A cutter's gear case is clamped at one end and would swing sideways when shoots push on its long bar. A guide on each side steadies the other end.

The guides stand on a flat plate, one each side of the bar's centre line. The case is 60 mm across there, with side lugs 16 mm long and 21 mm high. At the settings where it must be steadied, from 3.5 degrees down to level, the lug's underside is 9 to 18 mm above the plate; at steeper ones it may rise clear. It must slide up and down freely between the guides.

Side force on one guide is up to 280 N, when the bar snags. The plate has two M5 clearance holes per guide, 46 mm from the centre line and 12 mm apart along the bar, centred on the lug at its lowest setting. The lug moves about 3 mm along the bar by the time it is level. Spray and damp are normal. Make 80 a year.

An angle bracket fits: a foot for the two screws and an upright face for the lug. It is laser-cut from 3 mm S235, folded once with a 3 mm inside radius, tumbled and powder-coated.

The upright's inner face stands 30.4 mm from the centre line, 0.4 mm clear of the lug, so the case slides but can't swing far. It is 26 mm long, 10 mm more than the lug, which covers the lug's shift along the bar, and 36 mm high. With the bar level the lug spans 18 to 39 mm, so 18 mm of it still bears.

The force then acts at about 28 mm height: 280 × 28 = 7.8 N m, which is 201 MPa in a 26 × 3 mm section, under the 235 at which S235 yields. At steeper settings, just before the lug rises clear, it could pass that. In 2 mm sheet it would be about 450 MPa. The foot turns outward, away from the case, so a key reaches both screws.

The model, in build123d:

```python
"""Case guide."""

from math import radians, sin, tan
from build123d import *

FLAT_T, FLAT_R = 3, 3  # sheet thickness and inside bend radius
PLATE_Z = 243
PLATE_T = 6
PLATE_TOP = PLATE_Z + PLATE_T
FOOT = 22
GUIDE_X, GUIDE_TOP = (58, 84), 285
CASE_HALF = 30
UP = (0, 0, 1)


def outline(corners):
    """A closed outline through (x, y) or (x, y, size): a size above 0 rounds the corner, one below 0 chamfers it."""
    points, runs = [Vector(*c[:2]) for c in corners], []
    for k, corner in enumerate(corners):
        here, size = points[k], corner[2] if len(corner) > 2 else 0
        back, on = (points[k - 1] - here).normalized(), (points[(k + 1) % len(points)] - here).normalized()
        half = radians(back.get_angle(on)) / 2
        reach = size / tan(half) if size > 0 else -size
        crown = here + (back + on).normalized() * (size / sin(half) - size) if size > 0 else None
        runs.append((here + back * reach, crown, here + on * reach))
    edges = []
    for (start, crown, end), following in zip(runs, runs[1:] + runs[:1]):
        if (end - start).length > 1e-6:
            edges.append(Edge.make_line(start, end) if crown is None else Edge.make_three_point_arc(start, crown, end))
        if (following[0] - end).length > 1e-6:
            edges.append(Edge.make_line(end, following[0]))
    face = Face(Wire(edges))
    return face if face.normal_at().Z > 0 else -face


def strip(path, thick, inside):
    """The section of bent sheet along a square-cornered centre line."""
    points, sides = [Vector(*p) for p in path], []
    ways = [(b - a).normalized() for a, b in zip(points, points[1:])]
    for side in (1, -1):
        row = []
        for k, point in enumerate(points):
            before, after = ways[max(k - 1, 0)], ways[min(k, len(ways) - 1)]
            turn, across = before.cross(after).Z, Vector(UP).cross(before + after)
            spot = point + across * (side * thick / 2 / (1 + before.dot(after)))
            row.append((spot.X, spot.Y, 0 if abs(turn) < 1e-6 else inside if turn * side > 0 else inside + thick))
        sides += row[::side]
    return outline(sides)


def pierce(spots, d, plane=Plane.XY, reach=600):
    """Round holes straight through the part being built."""
    add([plane * Pos(x, y, -reach / 2) * Solid.make_cylinder(d / 2, reach) for x, y in spots], mode=Mode.SUBTRACT)


FOOT_HOLE = CASE_HALF + 16
GUIDE_SCREWS = [(sum(GUIDE_X) / 2 + step, side * FOOT_HOLE) for step in (-6, 6) for side in (1, -1)]


def angle_section(inside, foot, height, side=1):
    """An upright leg with its foot outward, seen along x."""
    y = side * (inside + FLAT_T / 2)
    return Plane.YZ * strip([(side * (inside + foot), FLAT_T / 2), (y, FLAT_T / 2), (y, height)], FLAT_T, FLAT_R)


half, top = (GUIDE_X[1] - GUIDE_X[0]) / 2, GUIDE_TOP - PLATE_TOP
with BuildPart() as part:
    extrude(angle_section(CASE_HALF + 0.4, FOOT + 1.6, top), half, both=True)
    extrude(Plane.XZ * outline([(-half, 0), (half, 0), (half, top, 3), (-half, top, 3)]), 60, both=True, mode=Mode.INTERSECT)
    pierce([(x - sum(GUIDE_X) / 2, y) for x, y in GUIDE_SCREWS if y > 0], 5.5)

result = part.part
```
